Background: a robot's formed nose cover has a thin wall and nothing to screw into. A small anchor inside it must take an M4 screw that comes up from the chassis.

Requirements, from the screw's axis and the anchor's seat at z = 0:

- The cover's inner face is 37 mm from the axis at z = 0 and leans toward it by 1 degree going up. In plan it is hollow, with a radius of about 447 mm.
- The cover is ABS, 3 mm thick, and may show no fastener outside.
- A spacer, 10 mm in diameter, bears on the seat from below. The screw reaches 5.2 mm past it.
- Someone lifting the cover by hand puts 50 N on the screw.
- The cover comes off for service, so the thread must last.
- Indoor use, with damp cleaning.
- 200 a year.

A screw cut straight into plastic wears out with service, so the anchor holds a threaded metal insert. The block is ABS, which bonds well to an ABS wall and moves with it in heat. At this quantity it is sawn from bar and drilled, with no mould.

It is 20 mm wide and 16 mm high. The end toward the cover is sawn at 1 degree to match the wall. It can stay flat across: over 20 mm the wall's hollow is only 10² / (2 x 447) = 0.11 mm, which the adhesive fills.

The 50 N lift acts 37 mm from the bond. On a face 20 x 16 mm that gives 1,850 / 853 = 2.2 MPa of peel, modest for a structural adhesive.

The hole is 5 mm wide and 10 mm deep, for an insert 8 mm long. Behind the axis 7 mm of block remain, which also give the spacer a full seat.

The model, in FreeCAD:

```python
"""Nose boss."""

import math
import FreeCAD as App
import Part
from FreeCAD import Vector

DRAFT = 1  # degrees
LEAN = math.tan(math.radians(DRAFT))
NOSE_BOSS_REACH = 37
BOSS_W, BOSS_H, BOSS_BACK = 20, 16, 7
INSERT_D = 5
INSERT_HOLE = 10


def drill_blind(shape, place, direction, d, depth):
    """A hole that ends in the drill's point."""
    hole = Part.makeCylinder(d / 2, depth, place, direction)
    point = Part.makeCone(d / 2, 0, 0.3 * d, place + direction * depth, direction)
    return shape.cut(hole.fuse(point))


reach = NOSE_BOSS_REACH
height = BOSS_H
lean = 0

back = BOSS_BACK + height * math.tan(math.radians(lean))
profile = Part.makePolygon([
    Vector(-BOSS_BACK, -BOSS_W / 2, 0),
    Vector(reach, -BOSS_W / 2, 0),
    Vector(reach - height * LEAN, -BOSS_W / 2, height),
    Vector(-back, -BOSS_W / 2, height),
    Vector(-BOSS_BACK, -BOSS_W / 2, 0),
])
boss = Part.Face(profile).extrude(Vector(0, BOSS_W, 0))
boss = drill_blind(boss, Vector(0, 0, 0), Vector(0, 0, 1), INSERT_D, INSERT_HOLE)

result = boss
Part.show(result)
```
